- Keeps the copper in a stator slot away from the iron.
- Slot, as radii from the motor's axis: 15.2 to 22.1 mm, between parallel-sided teeth 5.2 mm wide at 40° pitch, with 0.8 mm corner radii at the bottom and a 2.2 mm mouth.
- The core is 56 mm long. At each end a plastic plate 2.5 mm thick continues the slot.
- Wire of 0.67 mm is laid in through the mouth. A wedge 4.8 mm wide then closes the slot from inside.
- 325 V DC bus; at least 2.5 mm of surface path from wire to iron at the ends.
- Winding at an estimated 135 °C at full rating; in an overload the thermal switch on it opens at 155 °C.
- Every bit of thickness costs copper.
- 27,000 a year, at low cost.

A sheet 0.25 mm thick, die-cut flat and creased hot, lines the slot at the least cost in copper. It sits 0.03 mm off the iron, so it slides in from the end.

It is 61 mm long: the core plus 2.5 mm at each end, which gives the surface path. At the mouth both edges fold in under the tooth tips and leave 1.6 mm open for the wire. Each lip is about 1.9 mm wide, and the wedge laps it by 1.6 mm, so no straight way to the iron is left.

The material is PET film, chosen for price and because it holds a hot crease. It falls short on heat: it is usually rated to 130 °C, the winding is expected at 135 °C, and an overload can take it to 155 °C before the thermal switch opens, 25 °C too hot for PET. Running below full rating doesn't cure that. Before it is made, the liner must change to an aramid-polyimide laminate of the same thickness, rated to at least 180 °C, which needs no change of shape.

The model, in CadQuery:

```python
"""Slot liner."""

import math
import cadquery as cq

SHEET_T = 0.5
SHEETS = 112
STACK_L = SHEETS * SHEET_T
SLOTS = 9
TOOTH_W = 5.2
SLOT_PITCH = 360 / SLOTS
SLOT_IN = 15.2
SLOT_OUT = 22.1
SLOT_R = 0.8
LINER_T = 0.25
LINER_PLAY = 0.03
LINER_MOUTH = 1.6
LINED = LINER_T + LINER_PLAY
PLATE_T = 2.5
LINER_L, WEDGE_IN = STACK_L + 2 * PLATE_T, SLOT_IN + LINED


def slot_half_width(x, inset=0.0):
    """From the middle of a slot to the flank of its tooth, or to a line inset from it."""
    half = math.radians(SLOT_PITCH / 2)
    return (x * math.sin(half) - TOOTH_W / 2 - inset) / math.cos(half)


def slot_sketch(start, inset, corner):
    end = SLOT_OUT - inset
    near, far = slot_half_width(start, inset), slot_half_width(end, inset)
    return (
        cq.Sketch()
        .polygon([(start, -near), (end, -far), (end, far), (start, near), (start, -near)])
        .vertices(">X")
        .fillet(SLOT_R - inset)
        .reset()
        .vertices("<X")
        .fillet(corner)
        .reset()
    )


outer = slot_sketch(SLOT_IN + LINER_PLAY, LINER_PLAY, 2 * LINER_T)
inner = slot_sketch(WEDGE_IN, LINED, LINER_T)
mouth = cq.Workplane("XY").center(SLOT_IN, 0).rect(1, LINER_MOUTH).extrude(LINER_L)

liner = (
    cq.Workplane("XY")
    .placeSketch(outer)
    .extrude(LINER_L)
    .cut(cq.Workplane("XY").placeSketch(inner).extrude(LINER_L))
    .cut(mouth)
)

result = liner
```
